A lifting carriage runs up inside a steel column on a roller between two rails. If it overruns its top level, this piece has to end the travel by holding a rubber buffer in its way. Measure from the inner face of the column's web: the rails stand on that face, 35 mm deep and 81 mm apart, and the buffer hangs midway between them with its axis 42 mm out. The buffer is 40 mm across, with an M8 stud 9 mm long pointing up.

The hoist can press the carriage upward with 5 kN on each side, and the carriage meets only the half of the buffer that lies away from the web. A lift chain passes on the same centre line, its near side 72 mm from the web. The shed is dusty, and we need 40 a year.

The stop has to take 5 kN upward and stay clear of a chain 72 mm from the web. I make it a laser-cut plate of S235, 9.53 mm thick, that fills the 81 mm between the rails and is welded to them and to the web. It reaches 62 mm out, which covers the whole buffer and leaves 10 mm to the chain.

The carriage presses on the buffer's far half, so the force acts about 16 mm beyond the rails' edges. Bending there is 5,000 × 16 / (81 × 9.53² / 6) = 65 MPa. The thickness also gives the 9 mm stud a full thread, so the buffer screws straight in from below without a nut. The hole is tapped in a jig, and the piece is powder coated with the column.

The model, in build123d:

```python
"""Top stop. The origin lies on the buffer's axis, on the plate's underside; X points to the web, whose inner face is at 42.24, and Z points up."""

from types import SimpleNamespace as Sizes
from build123d import *

T5 = 4.76
T10 = 9.53
ROLLER_80 = Sizes(d=80, wide=30, collar=9, core=35, rim=45, thread=24, stud=24)
BUFFER = (40, 20)
COL_OUT = 1015
COL_WEB = COL_OUT - T5
LIFT_PLATE = Sizes(x=968, thick=25, wide=120, low=175, top=585)
RAIL_GAP = ROLLER_80.d + 1


def patch(u0, u1, v0, v1, r=0, mode=Mode.ADD):
    """A rectangle in the open sketch, between its ordinates."""
    with Locations(((u0 + u1) / 2, (v0 + v1) / 2)):
        if r:
            RectangleRounded(abs(u1 - u0), abs(v1 - v0), r, mode=mode)
        else:
            Rectangle(abs(u1 - u0), abs(v1 - v0), mode=mode)


def holes(d, points):
    with Locations(*points):
        Circle(d / 2, mode=Mode.SUBTRACT)


with BuildPart() as stop:
    with BuildSketch():
        patch(-BUFFER[0] / 2, COL_WEB - LIFT_PLATE.x, -RAIL_GAP / 2, RAIL_GAP / 2)
        holes(8, [(0, 0)])
    extrude(amount=T10)

result = stop.part
```
